The screw cap on a spray tank's filler must seal hand tight against slopping pesticide, and this part does the sealing. The neck's flat end is 104 mm outside and 86 mm inside; a strainer's rim, 90 mm across, lies on it and stops the cap's flat ceiling 2.8 mm above the neck. The cap's bore is 104.8 mm at that point, the part has to stay in the cap when it is taken off, and 3,000 are needed a year, plus spares.

Since the strainer's rim stops the cap, the gap is always 2.8 mm and the seal cannot be crushed by a strong hand. I fill it with closed-cell EPDM foam, 4 mm thick, which is squeezed by 1.2 mm, or 30 %. Solid rubber squeezed that far over a ring this size would need far more torque than a hand gives, and with less squeeze it would not follow a moulded neck that is slightly out of flat.

The inside is 92 mm, which clears the strainer's rim by 1 mm all round. The outside is 105.6 mm, 0.8 mm more than the cap's bore, so the ring holds itself in the cap without glue and can be changed by hand. A plain flat ring is cut from sheet with a steel-rule die.

CAD program (CadQuery, mm):

```python
"""Filler gasket."""

import cadquery as cq

NECK_ROOT = 104
CAP_PLAY = 0.4
FOAM_T = 4
STRAINER_D = 90


def flat_ring(outer, inner, thickness):
    return cq.Workplane("XY").circle(outer / 2).circle(inner / 2).extrude(thickness)


FILLER_SEAL = (2 * (NECK_ROOT / 2 + CAP_PLAY) + 0.8, STRAINER_D + 2)

result = flat_ring(*FILLER_SEAL, FOAM_T)
```
